In a robot's forearm a gear turns the outer half of the arm about its length. The arm's neck hides the gear's own screws, so a piece between them must join the two. Datum: the gear's output face on its axis.

- Gear: ring 72 mm across, eight M4 threads on a 61.4 mm circle from 22.5°, and a dowel hole at 90°.
- Arm: bored 92 mm, with eight M4 screws on an 84 mm circle at ±15°, ±105°, ±135° and ±165°, and a 4 mm dowel at 180°.
- A 23 mm cable tube passes through and ends 8.8 mm above the face.
- Grease comes from the arm at −90° and must reach a 4 mm nipple at radius 22, which stands 2.4 mm high in a 4 x 1.5 mm O-ring.
- Loads: 81 N m about the axis when the brake holds, 50 N m bending.
- 600 a year.

Two screw circles that cannot share a hole pattern call for a plate: one set goes down into the gear, the other comes back from the arm. It is turned from 7075-T6, whose strength lets M4 threads take full tightening, and then drilled.

Eleven millimetres over the gear's face is enough. Screw heads sunk 4.5 mm leave 6.5 mm under them. At about 4 kN each, the gear's screws pass 8 x 4000 x 0.15 x 0.0307 = 147 N m by friction, against 81. The dowels only fix the angle.

A 2 mm deep recess centres the plate on the gear's ring, and its 91.86 mm rim centres the arm. The 24 mm bore clears the cable tube. A 3 mm way, drilled in from the rim 4 mm above the face, passes between the screws and meets the nipple's pocket, whose wide mouth holds the O-ring.

The part in FreeCAD (millimetres):

```python
"""Output plate 20. The gear's output face lies at z = 35, and the arm is on the +Z side."""

import math
import FreeCAD as App
import Part
from FreeCAD import Vector

CLEARANCE = {2.5: 2.9, 3: 3.4, 4: 4.5, 5: 5.5, 6: 6.6, 8: 9, 16: 18}
COUNTERBORE = {2.5: 5, 3: 6.2, 4: 7.6, 5: 9.5, 6: 10.6, 8: 13.5}
LEAD_IN, REAM_STOCK, DRILL_POINT = 0.5, 0.2, 0.3  # the point of a drill is so many diameters long
PILOT_DEPTH = 2
CASTING_PLAY = 0.07
DOWEL_SEAT = 3.97
DOWEL_DEPTH = 6
O_RING_GAP = 1.2
NIPPLE_R = 2
NIPPLE_GLAND = 1.8
BELL_WALL = 3
BELL_PLAY = 0.5

gear_r, gear_length, flange_t = 45, 19, 16
wave_r, way_r = 25, 8.5
output_r, output_circle, output_screw, output_count = 36, 30.7, 4, 8
output = flange_t + gear_length
nipple_circle = wave_r - 3
bell_bore_r = way_r + BELL_WALL + BELL_PLAY

GREASE_WAY = 3
INLET_HEIGHT = 4  # of the drilled grease way over a gear's output face
plate, ring_circle, ring_screw = 11, 42, 4
inlet_angle = -90  # where the link's grease inlet lies round the output that carries it
RING_ANGLES = (15, 105, 135, 165)  # each side of the cover's direction


def polar(radius, angle):
    return radius * math.cos(math.radians(angle)), radius * math.sin(math.radians(angle))


def bolt_circle(radius, count):
    return [polar(radius, 360 * (k + 0.5) / count) for k in range(count)]


def turned(corners):
    """The closed (radius, z) profile revolved about Z."""
    points = [Vector(r, 0, z) for r, z in corners]
    face = Part.Face(Part.makePolygon(points + points[:1]))
    return face.revolve(Vector(0, 0, 0), Vector(0, 0, 1), 360)


def hole(spot, d, depth):
    """A hole down from the plate's front face."""
    x, y = spot
    return Part.makeCylinder(d / 2, depth, Vector(x, y, front - depth))


rim, back, front = gear_r + 1 - CASTING_PLAY, output - PILOT_DEPTH, output + plate

body = turned([
    (rim, back),
    (rim, front - LEAD_IN), (rim - LEAD_IN, front),
    (bell_bore_r + 1, front), (bell_bore_r, front - 1),
    (bell_bore_r, output + LEAD_IN), (bell_bore_r + LEAD_IN, output),
    (output_r, output),
    (output_r, back + LEAD_IN), (output_r + LEAD_IN, back)])

# Sunk screw holes and dowel hole in what stands on an actuator's output
tools = []
for spot in bolt_circle(output_circle, output_count):
    tools.append(hole(spot, COUNTERBORE[output_screw], output_screw + 0.5))
    tools.append(hole(spot, CLEARANCE[output_screw], plate))
tools.append(hole((0, output_circle), DOWEL_SEAT, plate))

# The link is screwed to the plate
for angle in RING_ANGLES:
    for side in (1, -1):
        tools.append(hole(polar(ring_circle, side * angle), ring_screw, plate + PILOT_DEPTH))
tools.append(hole((-ring_circle, 0), DOWEL_SEAT, DOWEL_DEPTH))
tools.append(hole((-ring_circle, 0), round(DOWEL_SEAT - REAM_STOCK, 1), DOWEL_DEPTH + 1))

# The way to the nipple's pocket from the link's inlet
x, y = polar(gear_r + 1, inlet_angle)
tools.append(Part.makeCylinder(GREASE_WAY / 2, gear_r + 1 - nipple_circle,
                               Vector(x, y, output + INLET_HEIGHT), Vector(-x, -y, 0)))

# The pocket for a seal plate's nipple and its O-ring
gland, bore = 2 * (NIPPLE_R + O_RING_GAP), 2 * NIPPLE_R + 0.4
bore_depth = INLET_HEIGHT + GREASE_WAY / 2 + 0.3
nipple_gland = turned([(0, 0), (gland / 2 + 0.3, 0), (gland / 2, 0.3), (gland / 2, NIPPLE_GLAND),
                       (0, NIPPLE_GLAND + DRILL_POINT * gland)])
nipple = turned([(0, 0), (bore / 2, 0), (bore / 2, bore_depth), (0, bore_depth + DRILL_POINT * bore)])
x, y = polar(nipple_circle, inlet_angle)
tools += [tool.translated(Vector(x, y, output)) for tool in (nipple_gland, nipple)]

result = body
for tool in tools:
    result = result.cut(tool)

Part.show(result)
```
